- Backs a slim lift cylinder where it is clamped to a mast upright, so that it can't bow sideways.
- The cylinder is 52 mm in diameter. It stands 4.8 mm off the upright's flat steel face, parallel to it.
- A bought saddle clamp, 36 mm wide along the cylinder, goes round it. Its two sides are 52 mm apart inside, and its screws enter the upright 40 mm to each side of the cylinder's centre.
- Side force: about 0.5 kN, 2% of the cylinder's push.
- Two per truck, 200 a year, indoors.

Without a backing, the clamp would pull the cylinder across the 4.8 mm gap and bend it toward the upright. A flat piece of 4.76 mm plate fills that gap, so the clamp can be tightened with the cylinder straight.

The pad is 36 mm long, as wide as the clamp, and so supports the barrel over the whole clamped length. It is 36 mm across. That leaves 8 mm to each clamp side for a weld to the upright. The corners have a radius of 3 mm.

The force is small, so S235 is enough. It is laser cut and needs no machining, since plate thickness sets the one size that counts. It is painted together with the mast.

The part in CadQuery (millimetres):

```python
"""Barrel pad. The saddle clamp draws the lift cylinder against it."""

import cadquery as cq

T5 = 4.76
SADDLE_W = 36

result = (
    cq.Workplane("XY")
    .rect(36, SADDLE_W)
    .extrude(T5)
    .edges("|Z")
    .fillet(3)
)
```
